Once a coil lies in its stator slot, something has to shut the slot's mouth, hold the wires back from the spinning rotor and insulate them from the tooth tips. That is this part: 18 in each motor, 18,000 a year. From the motor's axis, the slot starts at radius 28.2 mm, behind tooth tips that leave a 2.2 mm mouth. Inside its 0.25 mm film liner it is 4.4 mm wide there and 5.8 mm at radius 32.2. The liner's edges end at radius 28.4. The stack is 84 mm long and the liner stands out 3 mm at each end. The part goes in endwise, behind the coil. The system runs at 560 V and the winding at up to 130 °C; everything is varnished afterwards.

A flat strip would shut the mouth but leave a path to the iron past the liner's edges. I make it a channel: a 0.5 mm web across the slot under the tooth tips, and two 0.5 mm legs that run 4 mm deep along the inside of the liner. With the rounded outer corners taken off, legs and liner overlap by about 3 mm a side.

The legs follow the slot's taper, so the channel can't drop toward the bore, and its web is wider than the 2.2 mm mouth. Thin walls matter because the space comes out of the copper's.

It is PET, like most slot insulation for 130 °C, bought as formed channel and sawn to 90 mm. That matches the liner's 3 mm overhang at each end. The rounded corners help it start when it is pushed in.

The part in FreeCAD (millimetres):

```python
"""Slot wedge."""

import math
import FreeCAD as App
import Part
from FreeCAD import Vector

SHEET_T = 0.5
SHEETS = 168
STACK_L = SHEETS * SHEET_T
SLOTS = 18
TOOTH_W = 5
SLOT_TOP = 28.2
SLOT_PITCH = 360 / SLOTS
FILM_T, FILM_BEND, CUFF = 0.25, 0.4, 3
WEDGE_T, WEDGE_DEPTH = 0.5, 4  # a channel whose legs lap the liner on the inside
COIL_TOP = SLOT_TOP + WEDGE_T
WEDGE_L = STACK_L + 2 * CUFF


def slope(angle):
    return math.tan(math.radians(angle))


def slot_half_width(radial, inset=0):
    """Half a slot's width between parallel teeth, so far from the axis."""
    return radial * slope(SLOT_PITCH / 2) - (TOOTH_W / 2 + inset) / math.cos(math.radians(SLOT_PITCH / 2))


def slot_prism(top, inset, crown):
    """A slot from top to the ends of the wedge's legs; crown rounds the corners at the top."""
    bottom = SLOT_TOP + WEDGE_DEPTH
    top_half = slot_half_width(top, inset)
    bottom_half = slot_half_width(bottom, inset)
    outline = Part.makePolygon([
        Vector(top, -top_half, 0),
        Vector(bottom, -bottom_half, 0),
        Vector(bottom, bottom_half, 0),
        Vector(top, top_half, 0),
        Vector(top, -top_half, 0),
    ])
    prism = Part.Face(outline).extrude(Vector(0, 0, WEDGE_L))
    corners = [
        e for e in prism.Edges
        if abs(e.CenterOfMass.z - WEDGE_L / 2) < 0.01 and abs(e.CenterOfMass.x - top) < 0.01
    ]
    return prism.makeFillet(crown, corners)


wedge = slot_prism(SLOT_TOP, FILM_T, FILM_BEND + WEDGE_T)
wedge = wedge.cut(slot_prism(COIL_TOP, FILM_T + WEDGE_T, FILM_BEND))

result = wedge
Part.show(result)
```
